- Sits between a motor and the inside of a plastic watertight box, where the shaft passes out into pool water. The same piece serves two gearmotors and a pump motor: 60,000 a year.
- Datum: the motor's face and shaft axis, mm.
- Motor: pilot 25 across and 2.5 high; four M4 threads on a 32 circle; 8 shaft; the smallest motor is 42 across.
- Box wall: glass-filled PBT, at least 4.2 thick. Its seat is 4.6 from the motor's face at the axis and leans 0.6°. Four 4.2 holes match the threads.
- Seal: an 8 × 16 × 7 ring in a 16 bore through the wall, starting 6.1 from the motor's face. It must run true to the shaft.
- A ledge in the box, 19.7 from the axis on the side where the seat comes closest, sets the angle.
- Up to 1.4 N m of reaction, about 10 W of heat, and 0.39 bar on the seal.

A seal lasts only if it is centred on the shaft, so one piece should locate both. A 25.1 mm recess takes the motor's pilot, and a 15.8 mm spigot on the other side enters the seal's bore. The spigot ends 6.1 mm from the motor, where it backs the seal against about 6 N of water pressure.

Die-cast aluminium holds these sizes without machining, doesn't creep under the screws and leads heat from the motor to the wall. The wall lets little of it through: behind the disc, 11 cm² of plastic 4.2 mm thick pass about 3 W at a difference of 40 °C. Most of the 10 W must leave by the motor's body and the air in the box, and a full run in the closed box has to show that the motor stays within its rated temperature. The volume pays for the die; tumbling takes off the flash.

The disc is 42 mm across and slightly wedge-shaped, which takes up the wall's 0.6°, so the shaft stands square. A flat at 19.5 mm meets the ledge, and the wedge can only go in the right way round. The four screws share the reaction at 22 N each. The shaft passes through a 9 mm bore.

The model, in FreeCAD:

```python
"""Motor flange. It lies on the motor's face at z = 0, centres it in the seal's bore, backs the seal and leads some of the motor's heat to the wall. A wedge, it takes up the wall's draft; a flat clocks it."""

import math
import FreeCAD as App
import Part
from FreeCAD import Vector

DOWN = Vector(0, 0, -1)
BOX_DRAFT = 0.6
MOTOR_FLANGE, MOTOR_SPIGOT, FLANGE_FLAT = 4.6, 1.5, 19.5
MOTOR_PCD = 32
MOTOR_THREAD = 4
PILOT_D = 25
PILOT_H = 2.5
SHAFT_D = 8
SEAL_D = 16
SEAL_AT = MOTOR_FLANGE + MOTOR_SPIGOT
GEARBOX_D = 42


def lean(height, angle):
    return abs(height) * math.tan(math.radians(angle))


def boss(tip, way, d, length, angle):
    """A drafted boss: d across at its tip, and wider along way, toward its root."""
    return Part.makeCone(d / 2, d / 2 + lean(length, angle), length, tip, way)


def block(x, y, w, l, z0, z1, angle):
    """A drafted block about x, y: w by l at z0, narrowing toward z1 (widening if the angle is negative)."""
    rims = []
    for z, less in ((z0, 0), (z1, lean(z1 - z0, angle))):
        a, b = w / 2 - less, l / 2 - less
        corners = [(-a, -b), (a, -b), (a, b), (-a, b), (-a, -b)]
        rims.append(Part.makePolygon([Vector(x + dx, y + dy, z) for dx, dy in corners]))
    return Part.makeLoft(rims, True, True)


def turned(corners):
    """A polygon of (r, z), turned about z."""
    points = [Vector(r, 0, z) for r, z in corners]
    face = Part.Face(Part.makePolygon(points + points[:1]))
    return face.revolve(Vector(0, 0, 0), Vector(0, 0, 1), 360)


def polar(r, angle, x=0, y=0):
    return x + r * math.cos(math.radians(angle)), y + r * math.sin(math.radians(angle))


MOTOR_HOLES = [polar(MOTOR_PCD / 2, a) for a in (45, 135, 225, 315)]

r, pilot, spigot, bore = GEARBOX_D / 2, PILOT_D / 2 + 0.05, SEAL_D / 2 - 0.05, SHAFT_D / 2 + 0.5

flange = turned([(0, 0), (r, 0), (r, 1.6), (r - 0.2, SEAL_AT), (0, SEAL_AT)])
wedge = Part.makeCylinder(3 * r / 2, 3)
wedge.Placement = App.Placement(Vector(0, 0, MOTOR_FLANGE), App.Rotation(Vector(0, 1, 0), BOX_DRAFT))
flange = flange.cut(wedge)
flange = flange.cut(block(FLANGE_FLAT + 5, 0, 10, 2 * r, 0, SEAL_AT, -2))
flange = flange.fuse(turned([(0, 3), (spigot, 3), (spigot - 0.05, SEAL_AT - 0.4), (spigot - 0.4, SEAL_AT), (0, SEAL_AT)])).removeSplitter()
flange = flange.cut(turned([(0, 0), (pilot + 0.15, 0), (pilot, PILOT_H + 0.2), (bore + 0.2, PILOT_H + 0.2), (bore, SEAL_AT), (0, SEAL_AT)]))
for x, y in MOTOR_HOLES:
    flange = flange.cut(boss(Vector(x, y, MOTOR_FLANGE + 0.5), DOWN, MOTOR_THREAD + 0.3, MOTOR_FLANGE + 0.5, 3))

result = flange
Part.show(result)
```
